Fills the space between a vehicle's round hull and the saddle that carries an instrument below it. Datum: the aft end of the pressure tube; heights from its axis.
- Tube: 180 mm in diameter, 470 mm long; shells slide off past both ends.
- Two welded bosses, 20 mm across, at x 180 and 316, end 101.3 mm below the axis. Leave room round their welds.
- Saddle: 40 mm wide, x 148 to 328, screwed up to the bosses. Its top face lies 98.3 mm below the axis.
- Instrument: 64 mm in diameter, axis 138 mm down. At x 93 a step to 58 mm faces aft; this part must stop it there against 25 N.
- Cable breakout: two M4 screws at x 74, 16 mm apart.
- A 5 mm cable runs along the hull at 255 degrees, counted from port over the top: 15 degrees to starboard of the bottom. Its centre lies 93 mm from the axis.
- Wet, to 100 m. 20 a year.

The saddle bears on the bosses and traps this piece against the hull, so it carries little load. I make it solid: PA12 weighs about the same as water, so the extra material costs almost no lift, and there is no hollow shell to flood or vent.

- The upper face is hollowed to the hull with 0.1 mm clearance. The flat lower face lies 98.3 mm below the axis, where the saddle meets it.
- The bosses pass through 20.6 mm holes, opened to 28 mm near the hull for the welds.
- A toe 20 mm wide and 6 mm thick hangs down behind the instrument's step. At 25 N it bends with about 2 MPa.
- A groove against the hull houses the cable.
- M4 inserts hold the breakout.
- The tapered ends are cut off at x 62 and 410, well clear of both shells. The fore end is 1.9 mm thick at its middle; a cut at x 414 would leave only 0.5 mm. The long sides would run out to nothing about 41 mm from the middle, so they are trimmed at 39 mm. The floor of the cable's groove would break out through the fore taper at about x 398, and be only 0.6 mm thick at the aft end, so the groove is cut right through to the underside forward of x 392 and aft of x 64. That leaves at least 1 mm along all these edges.

Laser sintering forms all of it in one build.

The part in CadQuery (millimetres):

```python
"""Keel fairing."""

import cadquery as cq

HULL_R = 90
SHELL_PLAY = 0.3
TUBE_L = 470
BOSS_D = 20
KEEL_BOSS_X = (180, 316)
LEAD_D = 5
KEEL_Z, KEEL_EDGE = -98.3, 5
KEEL = [(-78, 26, 452, 86, 36), (KEEL_Z, 60, 391, 52, 22)]  # z, x0, x1, width, corner radius
KEEL_X, KEEL_SIDE = (62, 410), 39  # feather edges are cut back
KEEL_GROOVE = (255, 93)  # angle and radius of the bow's cable
GROOVE_X = (64, 392)  # the groove has a floor between these
PAYLOAD_Z = -138
PAYLOAD_D = 64
PAYLOAD_X = 105
PAYLOAD_RIM_L, PAYLOAD_STEP, STOP_T, STOP_W = 12, 3, 6, 20  # the instrument's step, 12 aft of x 105 and 3 deep, meets this part's toe
SADDLE_T = 13
CONNECTOR_X = 74
CONNECTOR_PITCH = 16


def holes(xs, d, depth):
    """Plain holes on the centreline, down from z -70."""
    return (
        cq.Workplane("XY", origin=(0, 0, -70))
        .pushPoints([(x, 0) for x in xs])
        .circle(d / 2)
        .extrude(-depth)
    )


def groove_plane(x, r):
    """A section plane at x, centred on the cable's groove, with its x axis radial."""
    angle = KEEL_GROOVE[0]
    return cq.Workplane("YZ", origin=(x, 0, 0)).transformed(rotate=(0, 0, angle)).center(r, 0)


def blister(rows, edge):
    """A fairing's body, lofted through its plans."""
    plans = [
        cq.Sketch()
        .rect(x1 - x0, width)
        .vertices()
        .fillet(r)
        .reset()
        .moved(cq.Location(((x0 + x1) / 2, 0, z)))
        for z, x0, x1, width, r in rows
    ]
    body = cq.Workplane("XY").placeSketch(*plans).loft(ruled=True)
    return body.faces("<Z").edges().fillet(edge)


keel = blister(KEEL, KEEL_EDGE)
keel = keel.cut(cq.Workplane("YZ").circle(HULL_R + 0.1).extrude(TUBE_L))
keel = keel.cut(holes(KEEL_BOSS_X, BOSS_D + 2 * SHELL_PLAY, 40))
keel = keel.cut(holes(KEEL_BOSS_X, BOSS_D + 8, 24))  # room for the welds

connector_screws = (
    cq.Workplane("XY", origin=(CONNECTOR_X, 0, KEEL_Z))
    .rarray(1, CONNECTOR_PITCH, 1, 2)
    .circle(5 / 2)
    .extrude(10)
)
keel = keel.cut(connector_screws)

keel = keel.intersect(
    cq.Workplane("XY", origin=(sum(KEEL_X) / 2, 0, -90))
    .box(KEEL_X[1] - KEEL_X[0], 2 * KEEL_SIDE, 40)
)

# the payload's stop
stop_plane = cq.Workplane("YZ", origin=(PAYLOAD_X - PAYLOAD_RIM_L, 0, 0))
payload = (
    stop_plane.center(0, PAYLOAD_Z)
    .circle(PAYLOAD_D / 2 - PAYLOAD_STEP + 0.5)
    .extrude(-STOP_T)
)
stop = (
    cq.Workplane("YZ", origin=(PAYLOAD_X - PAYLOAD_RIM_L, 0, KEEL_Z - SADDLE_T / 2))
    .rect(STOP_W, SADDLE_T)
    .extrude(-STOP_T)
    .cut(payload)
)
keel = keel.union(stop)

keel = keel.cut(
    groove_plane(0, KEEL_GROOVE[1] - 2).slot2D(LEAD_D + 5, LEAD_D + 1).extrude(TUBE_L)
)
for x0, x1 in ((0, GROOVE_X[0]), (GROOVE_X[1], TUBE_L)):  # right through, where the groove's floor would be too thin
    keel = keel.cut(
        groove_plane(x0, KEEL_GROOVE[1] + 8).rect(20, LEAD_D + 1).extrude(x1 - x0)
    )

result = keel
```
